- Two of these carry the neutral bar of a 200 A switch and insulate it from the earthed backplate. 6,000 a year.
- Datum: the axis of the bar's fixing thread, at the backplate's face.
- Bar: aluminium, 24 mm wide, underside 29 mm above the plate. One M5 thread, 10.5 mm deep, opens downward over each insulator. Cable holes cross the bar on both sides of that thread; their countersinks begin 5 mm above the underside.
- Backplate: an M5 thread 31 mm to the side of the datum, square to the bar, reached from the front once the bar is on.
- Load: tightening the cable screws twists the bar about its fixings. Each cable pulls with up to 150 N, 43 mm above the plate.
- At least 5.5 mm through air and 6.3 mm over surfaces between bar and plate, their screws included.
- Indoors of a rainproof box, -30 to 40 °C plus the switch's heat.

A joint that relaxes would let the bar work loose, so I press the part from BMC, a thermoset that does not creep under its screws.

It is a hollow pedestal with 3 mm walls. The bar's screw goes up through the roof from inside, and its head stays about 21 mm above the backplate, far more than the 5.5 mm asked.

One screw alone would let the bar turn. A cheek beside the bar, with 0.4 mm of play, stops that. It rises 4 mm, which keeps it 1 mm below the countersinks of the cable holes. The 0.8 mm radius at the cheek's root is larger than the play: level with the roof, it would lift the square lower edge of a centred bar by 0.1 mm, and the bar would not lie flat. So a groove along the cheek sinks the radius 0.8 mm into the roof, and the edge clears it even with the bar against the cheek. Under the groove the roof is still 2.2 mm thick.

The foot lies beyond the cheek, so a screwdriver reaches its screw past the bar. Its floor is 3 mm thick and rises to a 12 mm boss, 7 mm high, under the screw. The cables pull well above the plate and try to bend the foot, so two gussets run from 22 mm up the pedestal down to the foot's rim. The walls have 1 degree of draft and the part leaves the tool without slides.

The model, in build123d:

```python
"""Neutral insulator. A hollow pedestal with a cheek for the bar, and a rimmed foot beyond the cheek, braced by two gussets."""

from math import radians, tan
from build123d import *

NEUTRAL_W = 24
INSULATOR_W, INSULATOR_H, INSULATOR_REACH, INSULATOR_SEAT, INSULATOR_WALL, INSULATOR_CHEEK = 31, 29, 31, 7, 3, 4
INSULATOR_GUSSET, INSULATOR_BOSS_D, INSULATOR_HOLE = 22, 12, 5.7
INSULATOR_PLAN = (-NEUTRAL_W / 2, NEUTRAL_W / 2 + INSULATOR_WALL + 0.5)
BLEND = 0.8


def rect(x0, x1, y0, y1, r=0):
    with BuildSketch() as sketch:
        with Locations(((x0 + x1) / 2, (y0 + y1) / 2)):
            Rectangle(abs(x1 - x0), abs(y1 - y0))
        if r:
            fillet(sketch.vertices(), r)
    return sketch.sketch


def discs(d, places=((0, 0),)):
    with BuildSketch() as sketch:
        with Locations(*places):
            Circle(d / 2)
    return sketch.sketch


def outline(*corners):
    """A polygon through (x, y), or (x, y, radius) where the corner is rounded."""
    if sum(a[0] * b[1] - a[1] * b[0] for a, b in zip(corners, corners[1:] + corners[:1])) < 0:
        corners = corners[::-1]
    with BuildSketch() as sketch:
        Polygon(*[corner[:2] for corner in corners], align=None)
        for x, y, radius in (corner for corner in corners if len(corner) == 3):
            fillet(sketch.vertices().sort_by_distance((x, y, 0))[0], radius)
    return sketch.sketch


def both_sides(*corners):
    """The corners of a right half, followed by their mirror images."""
    return (*corners, *[(-x, *rest) for x, *rest in corners[::-1] if x])


def pad(sketch, start, end, along="z", draft=0, mode=Mode.ADD):
    """Extrudes a sketch from start to end, narrowing by the draft. Along x the sketch is (y, z), along y it is (x, z)."""
    plane, way = {"x": (Plane.YZ, 1), "y": (Plane.XZ, -1), "z": (Plane.XY, 1)}[along]
    with BuildPart() as feature:
        extrude(sketch, amount=abs(end - start), dir=(0, 0, 1), taper=draft)
        if way * (end - start) < 0:
            mirror(about=Plane.XY, mode=Mode.REPLACE)
    add(plane.offset(way * start).location * feature.part, mode=mode)


def pocket(sketch, start, end, along="z", draft=0):
    pad(sketch, start, end, along, draft, Mode.SUBTRACT)


def trim(sketch, start, end, along="z"):
    pad(sketch, start, end, along, mode=Mode.INTERSECT)


def insulator_room():
    (back, cheek), x = INSULATOR_PLAN, INSULATOR_W / 2 - INSULATOR_WALL
    with BuildPart() as room:
        pad(rect(-x, x, back + INSULATOR_WALL, cheek - INSULATOR_WALL, r=2), 0, INSULATOR_H - INSULATOR_WALL, draft=1)
        fillet(room.edges().group_by(Axis.Z)[-1], BLEND)
    return room.part


def insulator_plan(w, start, r):
    """Square at its start, and round about the foot's screw."""
    with BuildSketch() as plan:
        add(outline(*both_sides((w / 2, start, r), (w / 2, INSULATOR_REACH))))
        add(discs(w, [(0, INSULATOR_REACH)]))
    return plan.sketch


w, wall, reach, rim, (back, cheek) = INSULATOR_W, INSULATOR_WALL, INSULATOR_REACH, INSULATOR_SEAT + 1, INSULATOR_PLAN
top, seat, toe = INSULATOR_H + INSULATOR_CHEEK, NEUTRAL_W / 2 + 0.4, reach + w / 2
groove = INSULATOR_H - BLEND  # sinks the radius at the cheek's root below the bar's square edge
side = outline((back, 0), (back, INSULATOR_H), (seat - 3 * BLEND, INSULATOR_H), (seat - 2 * BLEND, groove, BLEND), (seat, groove, BLEND),
               (seat + 0.1, top), (cheek, top),
               (cheek + (top - INSULATOR_GUSSET) * tan(radians(1)), INSULATOR_GUSSET, 2), (reach - wall, rim, 3), (toe, rim), (toe, 0))
with BuildPart() as dish:
    pad(insulator_plan(w + 0.5 - 2 * wall, cheek, 2), top, wall, draft=1)
    pocket(discs(INSULATOR_BOSS_D, [(0, reach)]), wall, INSULATOR_SEAT, draft=1)
    fillet(dish.edges().group_by(Axis.Z)[0], BLEND)
with BuildPart() as insulator:
    pad(insulator_plan(w, back, wall), 0, top, draft=1)
    trim(side, -w, w, "x")
    add([dish.part, insulator_room()], mode=Mode.SUBTRACT)
    pocket(discs(INSULATOR_HOLE), INSULATOR_H, INSULATOR_H - wall, draft=1)
    pocket(discs(INSULATOR_HOLE, [(0, reach)]), INSULATOR_SEAT, 0, draft=1)

result = insulator.part
```
